Two small lifts in a floor robot each use a gear motor with an M4 threaded shaft, standing upright with the shaft down. A bracket carries each motor between two posts and gives the lift its upper end stop.

- Datum: screw axis, motor face at z = 0.
- Motor face 12 x 10 mm, the 12 along y; M1.6 threads 1.5 deep at y = ±4.5, for screws 3 mm long.
- Posts at y = ±10.5, tops at z = -2.5, for 2.6 mm tapping screws.
- The moving nut is a brass insert 5 mm across in a plastic boss of 8.8 or more. It must stop at z = -3.5, by the plastic and not by the insert.
- Lift load 20 N along the screw. The motor stalls at the stop with up to 30 mN m.
- Volume: 600,000 a year.

A flat bridge of 12 x 27 mm and 2.5 thick spans the posts. In the middle, 20 N over a 21 mm span gives 105 N mm. The 4.2 mm hole for the screw leaves 7.8 mm of width there, so the stress is about 13 MPa, which moulded glass-filled nylon carries easily.

The stall force is larger, perhaps 70 N, but it does not bend the bridge. The screw pulls the motor down on one face while the nut presses up on the other, so the plate is only squeezed. Two lugs 1 mm high take that push. The smallest boss covers about 12 mm² of them, so they see 6 MPa. They begin 2.8 mm from the axis, outside the brass insert.

The M1.6 screws are only 3 mm long. I sink their heads 0.7 mm from below, so 1.8 mm of plate remains and 1.2 mm of thread reaches the motor.

CAD program (CadQuery, mm):

```python
"""Screw bracket. Carries a lift screw's motor between two posts; the nut stops against its underside."""

import cadquery as cq

DRAFT = 0.6
THIN = 1.8
SIDES = (1, -1)  # left, right
BIG_CLEAR = 2.9
N20_HOLES = 4.5
BRIDGE_EAR = 10.5
BRIDGE_T = 2.5
SCREW_MOTOR_Z = 41.5
NUT_TOP = 38

outline = cq.Sketch().rect(12, 2 * BRIDGE_EAR + 6).vertices().fillet(3)
underside = cq.Workplane("XY", origin=(0, 0, -BRIDGE_T))

result = (
    underside.placeSketch(outline)
    .extrude(BRIDGE_T, taper=DRAFT)
    # the nut's stops
    .pushPoints([(side * 3.8, 0) for side in SIDES])
    .rect(2, 4.4)
    .extrude(NUT_TOP - SCREW_MOTOR_Z + BRIDGE_T)
    # The face of a gear motor, with its width along y.
    .copyWorkplane(underside.workplane(invert=True))
    .hole(4.2)
    .pushPoints([(0, side * N20_HOLES) for side in SIDES])
    .cboreHole(1.8, 3.5, BRIDGE_T - THIN)
    # bridge ears
    .pushPoints([(0, side * BRIDGE_EAR) for side in SIDES])
    .hole(BIG_CLEAR)
)
```
